Under the cover of a moving gantry lies a floor that carries a laser source, a chiller and electrics. Please design the member along its rear edge; ten a year.

Datum: the bridge's underside and the member's rear face.

- It runs between two end plates, 4,158 mm apart, and stands on supports 3,940 mm apart.
- The floor plate lies on it at z = 150. Cross members of 60 mm butt against its front.
- Three doors lie against its rear face. Each is held by three M5 screws at z = 120, at the door's middle and 580 mm either side; the doors' middles are 1,326 mm apart.
- Screw heads in the supports begin 127 mm ahead of the rear face.

Its share of the load is 2.5 kN, spread evenly. Sag should stay below 2 mm. Everything is welded together and painted afterwards.

Sag decides this one, not strength. A 100 x 150 x 5 hollow section, set upright, fills the height from support to floor. Its own weight adds 0.7 kN to the 2.5 kN. Under 3.2 kN it sags 5 x 3,200 x 3,940³ / (384 x 210,000 x 7.2 x 10⁶) = 1.7 mm, and the stress is only about 16 MPa. At 100 mm wide it stays 27 mm clear of the screw heads.

A closed section also gives flat faces for the floor, the cross members and the doors. The 5 mm wall takes the nine M5 door threads directly, without nuts behind it.

Both ends are closed by the end plates, so an 8 mm hole in the underside lets hot air out during welding. S235 tube is sawn to 4,158 mm, drilled and tapped, and the threads are masked when the bridge is painted.

The model, in CadQuery:

```python
"""Rear deck tube. The origin is the tube's middle: the bridge's underside is at z = -75, and the rear face at y = 50."""

import cadquery as cq

T15 = 1.52
T95 = 9.53
COVER_W = 4180
COVER_TOP = 770
BRIDGE_L = COVER_W - 2 * (T15 + T95)
DECK_TUBE = (100, 150, 5)
FRAME = (40, 40, 3)
DOOR_W = 1324
DOOR_FOOT = 100
DOOR_SCREWS = 580


def row(count, pitch, middle=0):
    return [middle + (k - (count - 1) / 2) * pitch for k in range(count)]


def hollow(section, length):
    """A cold-formed hollow section, EN 10219."""
    w, h, wall = section
    bore = cq.Workplane().box(length, w - 2 * wall, h - 2 * wall).edges("|X").fillet(wall)
    return cq.Workplane().box(length, w, h).edges("|X").fillet(2 * wall).cut(bore)


DOOR_XS = row(3, DOOR_W + 2)
DOOR_SCREW_XS = [x for middle in DOOR_XS for x in row(3, DOOR_SCREWS, middle)]
DOOR_SCREW_ZS = (DOOR_FOOT + 20, COVER_TOP - FRAME[1] / 2)


def make_front_deck_tube():
    return (
        hollow(DECK_TUBE, BRIDGE_L)
        .copyWorkplane(cq.Workplane("XY", origin=(0, 0, -DECK_TUBE[1] / 2)))
        .circle(8 / 2)
        .cutBlind(DECK_TUBE[2])  # weld vent
    )


result = (
    make_front_deck_tube()
    .copyWorkplane(cq.Workplane("XZ", origin=(0, DECK_TUBE[0] / 2, 0)))
    .pushPoints([(x, DOOR_SCREW_ZS[0] - DECK_TUBE[1] / 2) for x in DOOR_SCREW_XS])
    .circle(5 / 2)
    .cutBlind(DECK_TUBE[2])
)
```
